Design the wall that wraps the front of a low robot base: one per robot, 50 a year. Datum: the robot's centre and the floor.

- The deck above ends 490 ahead and ±342 to the sides. Its corners are cut by 66 mm at 45 degrees and rounded to 40. Stay inside that outline.
- The flanks start at the uprights' covers, 121 ahead.
- A scanner looks over the wall; nothing may rise above 170. A flat lid closes the top.
- The chassis is at ±336.5 and 486 ahead. M5 screws enter it at ±150, 130 high, and on each flank at 215 ahead, 62 high. A stay 24 wide stands behind each flank screw, up to 108.
- At the flanks the bay's floor lies 108 to 111 high, over the castors, and its sides are shut above that. Its front end is open within ±82, from 90 high up to the lid.
- Castors sweep out to ±332.
- A charging block sits outside at 112 high. Two collars, 29 x 20, pass through at ±25.5, with M5 screws 13 above and below the centre.

It takes kicks and trolley knocks. The bay behind needs some air. It must lift off for service.

Kicks call for steel, and a wall of constant thickness suits one strip of 2 mm DC01, laser-cut flat and then rolled at four corners to the deck's 40 mm radius. It is powder-coated after the lid is welded in.

The outside runs at 488 and ±340, 2 mm inside the deck. That leaves 1.5 mm to the chassis on each flank for washers, and about 6 to the castors. The flanks start at 123, clear of the uprights' covers.

The top edge is at 170, level with the lid. The lower edge is 42 above the floor on the flanks and rises to 62 round the corners and across the front.

The chassis screws pass level slots of 8.5 x 6.5, which take up the scatter of a welded frame. The collars get openings of 30 x 21, half a millimetre clear all round. The bay gets its air through two slots of 70 x 4 in the front, at ±40 and 155 high, above the charging block. They reach out to ±75, within the ±82 where the chassis's end is open. Slots in the flanks would give it none: at 98 high they would open 10 mm below its floor, into the castors' space, and above the floor its sides are shut.

CAD program (build123d, mm):

```python
"""Front skirt."""

import math
from build123d import *

SIDES = (-1, 1)
UP = (0, 0, 1)
CLEAR = {3: 3.4, 4: 4.5, 5: 5.5, 6: 6.6, 8: 9, 10: 10.5}  # clearance holes
CORNER, CORNER_R = 66, 40  # the base's corners are cut at 45 degrees and rounded
SKIRT_X, SKIRT_Y, SKIRT_Z, SKIRT_T = 488, 340, 42, 2
NOSE_Z, RAMP_L = 62, 56  # the lower edge rises across the cut corners
SLOT_Z = 170  # floor of the scanner slot
END_SCREW_Y, END_SCREW_Z = 150, 130
STAY_X = 215
STAY_Z = 62
SKIRT_SLOT = (8.5, 6.5)
VENT_Y, VENT_Z, VENT_SIZE = 40, 155, (70, 4)  # slots above the charging block, where the chassis's end is open
POST = 30
POST_X = 103
POST_END = POST_X + POST / 2
POST_SHIM_T = 1  # picked from 0.5 to 2 to fill the fitting gap between post and bulkhead
CONTACT_Z = 112
PAD_Y = 30
CONTACT_SCREW_Z = 13
COLLAR_SIZE = (29, 20, 12)
COLLAR_R = 3
COLLAR_Y = PAD_Y - 4.5
PLATE_T = 4
BAY_X = POST_END + POST_SHIM_T  # half length of the drive bay
TUB_X = BAY_X + PLATE_T


def bent(points, t, r=None):
    """Section of bent sheet: the points run along one face, the metal lies to their left, r is the inner radius."""
    r, face = r or t, [Vector(*p) for p in points]
    ways = [(b - a).normalized() for a, b in zip(face, face[1:])]
    left = [Vector(-w.Y, w.X) for w in ways]
    back = [p + (a + b) * t / (1 + a.dot(b)) for p, a, b in zip(face, left[:1] + left, left + left[-1:])]
    with BuildSketch(mode=Mode.PRIVATE) as section:
        Polygon(*face, *back[::-1], align=None)
        for p, q, a, b in zip(face[1:], back[1:], ways, ways[1:]):
            inner, outer = (q, p) if a.cross(b).Z > 0 else (p, q)
            fillet(section.vertices().sort_by_distance(inner)[0], r)
            fillet(section.vertices().sort_by_distance(outer)[0], r + t)
    return section.sketch


def outline(points, r=0, corners=None):
    """A polygon with all or some of its corners rounded."""
    if sum(a[0] * b[1] - b[0] * a[1] for a, b in zip(points, points[1:] + points[:1])) < 0:
        points = points[::-1]
    with BuildSketch(mode=Mode.PRIVATE) as shape:
        Polygon(*points, align=None)
        if r:
            fillet([shape.vertices().sort_by_distance((*p, 0))[0] for p in corners or points], r)
    return shape.sketch


def half_plan(x, y, start):
    """One end of the base in plan, from the upright at -y round to the one at +y; x points ahead."""
    return [(start, -y), (x - CORNER, -y), (x, CORNER - y), (x, y - CORNER), (x - CORNER, y), (start, y)]


def slab(x, y, z, mode=Mode.ADD):
    """A box between those limits, in the part that is being built."""
    with Locations((sum(x) / 2, sum(y) / 2, sum(z) / 2)):
        Box(abs(x[1] - x[0]), abs(y[1] - y[0]), abs(z[1] - z[0]), mode=mode)


def skirt_slots(points, way):
    """Level slots through a skirt's wall."""
    with BuildSketch(*[Plane(p, Vector(UP).cross(Vector(way)), way) for p in points], mode=Mode.PRIVATE) as slots:
        SlotOverall(*SKIRT_SLOT)
    extrude(slots.sketch, 2 * SKIRT_T, both=True, mode=Mode.SUBTRACT)


def skirt_wall(top):
    with BuildPart() as skirt:
        extrude(Pos(0, 0, SKIRT_Z) * bent(half_plan(SKIRT_X, SKIRT_Y, TUB_X), SKIRT_T, CORNER_R - SKIRT_T), top - SKIRT_Z, UP)
        ramp = outline([(-RAMP_L / 2, SKIRT_Z), (RAMP_L / 2, NOSE_Z), (RAMP_L, NOSE_Z), (RAMP_L, SKIRT_Z)])
        for s in SIDES:
            corner = Plane((SKIRT_X - CORNER / 2, s * (SKIRT_Y - CORNER / 2), 0), (1, -s, 0), (-s, -1, 0))
            extrude(corner * ramp, 3 * SKIRT_T, both=True, mode=Mode.SUBTRACT)
        slab((SKIRT_X - CORNER / 2 + RAMP_L / 2 * math.cos(math.pi / 4), SKIRT_X), (-SKIRT_Y, SKIRT_Y), (SKIRT_Z, NOSE_Z), Mode.SUBTRACT)
        skirt_slots([(SKIRT_X, s * END_SCREW_Y, END_SCREW_Z) for s in SIDES], (1, 0, 0))
        skirt_slots([(STAY_X, s * SKIRT_Y, STAY_Z) for s in SIDES], (0, 1, 0))
    return skirt.part


def contact_openings():
    """For the contact block's screws and collars."""
    with BuildSketch(mode=Mode.PRIVATE) as openings:
        with GridLocations(0, 2 * CONTACT_SCREW_Z, 1, 2):
            Circle(CLEAR[5] / 2)
        with GridLocations(2 * COLLAR_Y, 0, 2, 1):
            RectangleRounded(COLLAR_SIZE[0] + 1, COLLAR_SIZE[1] + 1, COLLAR_R)
    return openings.sketch


with BuildPart() as skirt:
    add(skirt_wall(SLOT_Z))
    extrude(Plane.YZ.offset(SKIRT_X) * Pos(0, CONTACT_Z) * contact_openings(), SKIRT_T, (-1, 0, 0), mode=Mode.SUBTRACT)
    with BuildSketch(Plane.YZ.offset(SKIRT_X)):
        with Locations(*[(s * VENT_Y, VENT_Z) for s in SIDES]):
            SlotOverall(*VENT_SIZE)
    extrude(amount=-SKIRT_T, mode=Mode.SUBTRACT)

result = skirt.part
```
